The camera head of a robot turns on a fixed round base. Inside hangs a plate that carries the pan drive. Datum: the pan axis, with x toward the motor's shaft.

- It is lowered through a 151 mm bore, and a 2 mm lead must pass its edge.
- It hangs on four posts with M5 threads, on a 124 mm circle, the first at 37°.
- The worm motor sits underneath, its shaft at x = 45 with a 13 mm collar. In the motor's frame, turned 37°, its M4 threads are at x -35 and 13, y ±15, 7 mm deep.
- On top: a slip ring with a flat 44 mm flange and two M3 screws on a 35 mm circle at 37°, its leads going down the middle, and an encoder reader with M3 screws at x = -43, y ±7.
- Gears and encoder ring turn 9 mm above the motor's face.
- Motor torque 3.5 N m, twice that at peak. The gears make three times as much of it at the pan axis.
- 100 a year.

Everything here bolts to one flat face or the other, so a laser-cut disc of 4 mm aluminium 5052-H32 is enough.

Its diameter is 144 mm. That leaves 3.5 mm all round in the bore, for lowering it in and for the 2 mm lead. It can't be much smaller, because one motor screw lies 64.5 mm from the axis.

Thickness follows from the screws. The motor's four M4 screws are countersunk from above, because one of them, 12 mm from the axis, lies under the slip ring's flange, which must sit flat on the plate. M4 x 10 then engages 6 of the motor's 7 mm. The M3 holes for slip ring and reader are tapped in the plate, eight pitches deep, so no nuts are needed.

Two 14 mm holes pass the motor's collar and the slip ring's leads. At the peak of 3 × 7 = 21 N m about the pan axis, the gears, which mesh 33.75 mm from it, also push the plate sideways with 21 / 0.03375 = 620 N, or 660 N with the slant of their 20° teeth. Each of the four posts, 62 mm out, takes a quarter of that, 165 N, and 21 / (4 × 0.062) = 85 N from the torque: 250 N at most. An M5 screw tightened to 5 kN grips the plate with about 0.15 × 5000 = 750 N.

CAD program (FreeCAD, mm):

```python
"""Pan motor plate."""

import math
import FreeCAD as App
import Part
from FreeCAD import Vector

UP = Vector(0, 0, 1)
CLEAR = {3: 3.4, 4: 4.5, 5: 5.5, 6: 6.6, 8: 9, 10: 11}  # ISO 273 clearance holes
BASE_BORE = 151
HEAD_MODULE = 1.25
HEAD_TEETH = 54
HEAD_PINION_TEETH = 18
HEAD_CENTRES = HEAD_MODULE * (HEAD_TEETH + HEAD_PINION_TEETH) / 2
WORM_SCREWS = [(x, y) for x in (-35, 13) for y in (-15, 15)]
WORM_PLATE_T = 4
PAN_MOTOR_TURN = 37
PAN_POST_PCD = 124
SLIP_PCD = 35
AXIS_READER_SCREWS = [(43, -7), (43, 7)]
READER_TURNS = (180, -60)


def spun(angle, x=0, y=0, z=0):
    return App.Placement(Vector(x, y, z), App.Rotation(UP, angle))


def polar(r, angle):
    return r * math.cos(math.radians(angle)), r * math.sin(math.radians(angle))


def spots(points, z):
    return [Vector(x, y, z) for x, y in points]


def ring(d, count, z, start=0):
    """Places spread evenly on a circle."""
    return spots([polar(d / 2, start + k * 360 / count) for k in range(count)], z)


def on(frame, places):
    """Each place in the frame."""
    return [frame.multVec(place) for place in places]


def bore(d, depth, mouth):
    """A round cutter from its mouth down."""
    return Part.makeCylinder(d / 2, depth, mouth - UP * depth)


def countersunk(size, depth, mouth):
    """For ISO 10642 heads."""
    head_d = 2.24 * size
    head_depth = (head_d - CLEAR[size]) / 2
    neck = mouth - UP * head_depth
    head = Part.makeCone(CLEAR[size] / 2, head_d / 2, head_depth, neck)
    return head.fuse(bore(CLEAR[size], depth - head_depth, neck))


motor = spun(PAN_MOTOR_TURN, HEAD_CENTRES, 0, WORM_PLATE_T)

plate = Part.makeCylinder((BASE_BORE - 7) / 2, WORM_PLATE_T)
cutters = [bore(14, WORM_PLATE_T, p) for p in (motor.Base, Vector(0, 0, WORM_PLATE_T))]
cutters += [countersunk(4, WORM_PLATE_T, p) for p in on(motor, spots(WORM_SCREWS, 0))]
cutters += [bore(CLEAR[5], WORM_PLATE_T, p) for p in ring(PAN_POST_PCD, 4, WORM_PLATE_T, PAN_MOTOR_TURN)]
m3_places = ring(SLIP_PCD, 2, WORM_PLATE_T, PAN_MOTOR_TURN)
m3_places += on(spun(READER_TURNS[0]), spots(AXIS_READER_SCREWS, WORM_PLATE_T))
cutters += [bore(3, WORM_PLATE_T, p) for p in m3_places]  # M3

for cutter in cutters:
    plate = plate.cut(cutter)

result = plate.removeSplitter()
Part.show(result)
```
